One leg of a robot's wrist housing holds a toothed belt on two pulleys. Its open side needs a cover that keeps out glass dust and splashed water, and can be taken off to reach the belt.

- The leg's face is a flat oblong with round ends of 58 mm radius, centred 110 mm apart.
- From the rear centre, with x toward the front one, M4 threads 10 mm deep lie at (-40.6, ±34.1), (25, ±49), (85, ±49) and (148.3, ±32.1).
- The tallest part inside ends 3 mm below the face.
- A hose pack swings past outside and must find nothing to catch on.
- Sealant may be used on the joint.
- Annual quantity 1,000.

The inside has only 3 mm to spare, so the cover is flat there and all its thickness lies outside. It follows the leg's outline, 226 x 116 mm, so no ledge is left at the joint.

It is milled from 10 mm aluminium plate. That thickness takes 7 mm deep counterbores, which sink the 4 mm screw heads 3 mm below the flat top and leave 3 mm under them. M4 x 12 screws then reach 9 mm into the 10 mm threads. It also keeps the plate stiff between the eight screws, so that the sealant joint stays closed. A 4 mm bevel runs round the outer edge and lets the hose slide over it.

The plate is drilled, cut round and bevelled from one side, so one holding is enough. The two rear screws sit close to the edge because the threads in the leg do. There the counterbores run into the bevel and leave 1 mm of rim. These two screws set the depth of all eight counterbores. The outer edges of their heads lie 56.5 mm from the rear centre, where the bevel has fallen to 7.5 mm above the joint. Counterbores 5 mm deep would put the tops of the heads at 9 mm, 1.5 mm above the bevel, where the hose can catch on them. At 7 mm deep the tops lie at 7 mm, 0.5 mm below the bevel.

The model, in build123d:

```python
"""Belt cover."""

from math import cos, radians, sin
from typing import NamedTuple
from build123d import *

WAYS = {"+X": (1, 0, 0), "-X": (-1, 0, 0), "+Y": (0, 1, 0), "-Y": (0, -1, 0), "+Z": (0, 0, 1), "-Z": (0, 0, -1)}
PITCH = {3: 0.5, 4: 0.7, 5: 0.8, 6: 1, 8: 1.25, 10: 1.5, 12: 1.75, 16: 2, 20: 2.5}  # ISO 261, coarse
CLEARANCE = {3: 3.4, 4: 4.5, 5: 5.5, 6: 6.6, 8: 9, 10: 11, 12: 13.5, 16: 17.5}  # ISO 273, medium
COUNTERBORE = {4: 8, 5: 10, 6: 11, 8: 15, 10: 18, 12: 20, 16: 26}
CENTRE = (0, 0)
CUT = Mode.SUBTRACT


def point(axis, level, spot=CENTRE):
    u, v = spot[:2]
    return Vector({"X": (level, u, v), "Y": (u, level, v), "Z": (u, v, level)}[axis[-1]])


def facing(way, level=0, spot=CENTRE, toward=None):
    """The place at that level and spot whose z points the given way."""
    return Plane(point(way, level, spot), WAYS[toward or ("+Y" if way[1] == "X" else "+X")], WAYS[way]).location


def polar(radius, angle, about=CENTRE):
    return about[0] + radius * cos(radians(angle)), about[1] + radius * sin(radians(angle))


def grid(us, vs, about=CENTRE):
    return [(about[0] + u, about[1] + v) for u in us for v in vs]


class Holes(NamedTuple):
    """Like holes in a face that looks the given way. Tapped and clear holes are named by their screw."""
    kind: str  # tapped, clear, plain or reamed
    size: float
    depth: float
    way: str
    level: float
    spots: list
    sink: float = 0  # depth of the counterbore or spot face
    sink_d: float = 0
    fine: float = 0  # pitch of a fine thread
    slant: Location = Location()  # carries a pattern onto a slanted face
    tip: float = 0  # depth of the drill's point in a blind hole

    @property
    def d(self):
        return CLEARANCE[self.size] if self.kind == "clear" else self.size

    @property
    def pitch(self):
        return self.fine or PITCH[self.size]

    @property
    def counterbore(self):
        return self.sink_d or COUNTERBORE[self.size]

    @property
    def drilled(self):
        return self.depth + 3 * self.pitch if self.kind == "tapped" else self.depth

    @property
    def mouths(self):
        return [self.slant * facing(self.way, self.level, spot) for spot in self.spots]

    @property
    def seats(self):
        return [mouth * Pos(0, 0, -self.sink) for mouth in self.mouths]


HEAD_SHAFT = (110, 0)
LEG_OUT = -114
LEG_RADIUS = 58
LEG_TAPS = Holes("tapped", 4, 10, "-Y", LEG_OUT, [polar(53, a) for a in (140, 220)] + grid((25, HEAD_SHAFT[0] - 25), (-49, 49)) + [polar(50, a, HEAD_SHAFT) for a in (-40, 40)])
BELT_COVER, BELT_COVER_EDGE = 10, 4
BELT_COVER_HOLES = Holes("clear", 4, BELT_COVER, "+Z", BELT_COVER, LEG_TAPS.spots, 7)  # sinks the rear heads below the bevel too


def sketch(corners, plane=Plane.XY):
    """A polygon whose corners are rounded where they have a radius."""
    turn = sum(a[0] * b[1] - b[0] * a[1] for a, b in zip(corners, [*corners[1:], corners[0]]))
    with BuildSketch(plane) as outline:
        Polygon(*[corner[:2] for corner in corners[::1 if turn > 0 else -1]], align=None)
        for u, v, radius in (corner for corner in corners if corner[2:] > (0,)):
            fillet(outline.vertices().sort_by_distance((u, v, 0))[0], radius)
    return outline.sketch


def turned(profile, axis="Z", spot=CENTRE, mode=Mode.ADD):
    """Revolves a profile about the axis through a spot."""
    place = Plane(facing("+" + axis, 0, spot))
    return revolve(sketch(profile, Plane(place.origin, place.x_dir, -place.y_dir)), Axis(place.origin, place.z_dir), mode=mode)


def drill(*patterns):
    for holes in patterns:
        steps = [(holes.counterbore, holes.sink)] if holes.sink else []
        steps += [(holes.d, holes.depth)] + ([(holes.size - holes.pitch, holes.drilled)] if holes.kind == "tapped" else [])
        tool = turned([*stepped(steps)[:-1], (0, -holes.drilled - holes.tip)], mode=Mode.PRIVATE)
        with Locations(*holes.mouths):
            add(tool, mode=CUT)


def stepped(steps):
    tops = [0] + [depth for _, depth in steps]
    return [(0, 0), *[(d / 2, -level) for (d, depth), top in zip(steps, tops) for level in (top, depth)], (0, -tops[-1])]


def leg_outline(plane):
    with BuildSketch(plane) as outline:
        with Locations((HEAD_SHAFT[0] / 2, 0)):
            SlotCenterToCenter(HEAD_SHAFT[0], 2 * LEG_RADIUS)
    return outline.sketch


with BuildPart() as cover:
    extrude(leg_outline(Plane.XY), BELT_COVER)
    chamfer(cover.edges().group_by(Axis.Z)[-1], BELT_COVER_EDGE)
    drill(BELT_COVER_HOLES)

result = cover.part
```
